Inside a 550 A welding torch, a copper tube carries the current and has cooling channels cut in its surface. They need a closed outside.

All lengths are from the copper tube's rear end:

- Copper tube: 14 mm in diameter, 311 long. Two channels, 4 mm wide, lie on opposite sides. They start round centres at 22 and 34 mm, where water enters and leaves, and join in a ring groove from 288 to 295.
- The rear 9 mm must stay bare for the current socket.
- Outside, torch body, cable plug and a ceramic tube all have 16 mm bores; body and ceramic are bonded on.
- Water at 4 bar. No leak is allowed at either end, next to live metal and hot gas.
- The nozzle's heat passes through this part into the water.
- Yearly need: 300.

Between 14 mm copper and 16 mm bores there is just room for a thin tube. Drawn brass of 15.875 mm (5/8 inch) with a 0.9 mm wall has a 14.075 mm bore. That leaves under 0.04 mm all round the copper, a gap that silver braze fills by itself, and a thin film for the bond outside.

It runs from 10 to 305 mm. The rear stays clear of the current socket, and about 10 mm of brazed overlap lies beyond the channels at each end. An O-ring at the front would have to live beside the hot tip.

Two 4 mm holes through one wall each, at 22 and 34 mm on opposite sides, meet the starts of the channels. Pressure hardly matters: 0.4 × 7 / 0.9 is 3 MPa. Brass brazes well to copper and conducts the nozzle's heat.

The tube is a stock size, so it is only sawn to length and drilled in a jig.

The model, in CadQuery:

```python
"""Water jacket. Silver-brazed over the copper tube's channels; that tube's rear end is at z = 150"""

import cadquery as cq

JACKET = (15.875, 0.9)
JACKET_X = (160, 455)
WATER_PORTS = ((172, 0), (184, 180))
WATER_WAY = 4

(d, wall), (low, high) = JACKET, JACKET_X
jacket = (
    cq.Workplane("XY", origin=(0, 0, low))
    .circle(d / 2)
    .circle(d / 2 - wall)
    .extrude(high - low)
)
for port, turn in WATER_PORTS:
    drill = (
        cq.Workplane("YZ", origin=(0, 0, port))
        .circle(WATER_WAY / 2)
        .extrude(d)
        .rotate((0, 0, 0), (0, 0, 1), turn)
    )
    jacket = jacket.cut(drill)

result = jacket
```
